One of two slanted struts that hold up a robot's tray needs a load-bearing core, here the right-hand one. Its foot stands on a level steel plate, which has a 6 mm vent hole under the middle of the tube. From the middle of the foot, the middle of its top end lies 617 mm up, 243 mm forward and 26 mm inward, and there a 3 mm steel cap, welded over its mouth, carries an upright steel plate for the tray's pivot. Cover panels are bonded flat to its inner and outer faces, which are 15 mm apart, and leave it 90 mm of room the other way. With a full tray and someone leaning on a corner, the foot is bent fore and aft by up to 135 N m. It is used indoors and needed 120 times a year; the whole robot has to be light enough for two people to lift.

Bending acts along the strut's broad side, so a flat rectangular tube suits both the load and the 15 mm between the covers. I take 50 x 15 x 2 mm in S235, which welds readily to the plates at both ends.

Its section modulus is about 2,500 mm³, so 135 N m gives 54 MPa, against a yield of 235. A solid bar of the same outline would weigh 3.9 kg; the tube weighs 1.2 kg.

The tube is 664 mm long on its axis, leaning 21.5 degrees forward and 2.4 degrees inward. The foot is sawn at both angles at once, so that it stands flat on its plate and the weld has no gap to fill. The top is sawn square. The tube needs no holes, and it is powder coated after welding.

The model, in CadQuery:

```python
"""Strut core right. Its origin is the middle of its foot, on the sole (the level steel plate); z runs up the leaning tube, not straight up, and x rearward across its width."""

import math
import cadquery as cq

STRUT_TOE = 2.4
CORE_LEAN = 21.5
CORE_W, CORE_T, CORE_WALL, CORE_R, CORE_TOP = 50, 15, 2, 3, 822
SOLE_T = 5
PLATE_T = 4
DECK_PLATE_Z = 196


def core_floor(side):
    """The sole's face, as the tube sees it."""
    toe, lean = math.radians(STRUT_TOE), math.radians(CORE_LEAN)
    return cq.Vector(math.cos(toe) * math.sin(lean), -side * math.sin(toe), math.cos(toe) * math.cos(lean))


side = -1

CORE_L = round((CORE_TOP - DECK_PLATE_Z - PLATE_T - SOLE_T) / core_floor(side).z)

bore = (
    cq.Workplane("XY", origin=(0, 0, -CORE_W))
    .rect(CORE_W - 2 * CORE_WALL, CORE_T - 2 * CORE_WALL)
    .extrude(CORE_L + CORE_W)
    .edges("|Z")
    .fillet(CORE_R - CORE_WALL)
)
below_sole = (
    cq.Workplane(cq.Plane(origin=(0, 0, 0), normal=core_floor(side)))
    .rect(4 * CORE_W, 4 * CORE_W)
    .extrude(-2 * CORE_W)
)

core = (
    cq.Workplane("XY", origin=(0, 0, -CORE_W))
    .rect(CORE_W, CORE_T)
    .extrude(CORE_L + CORE_W)
    .edges("|Z")
    .fillet(CORE_R)
    .cut(bore)
    .cut(below_sole)
)

result = core
```
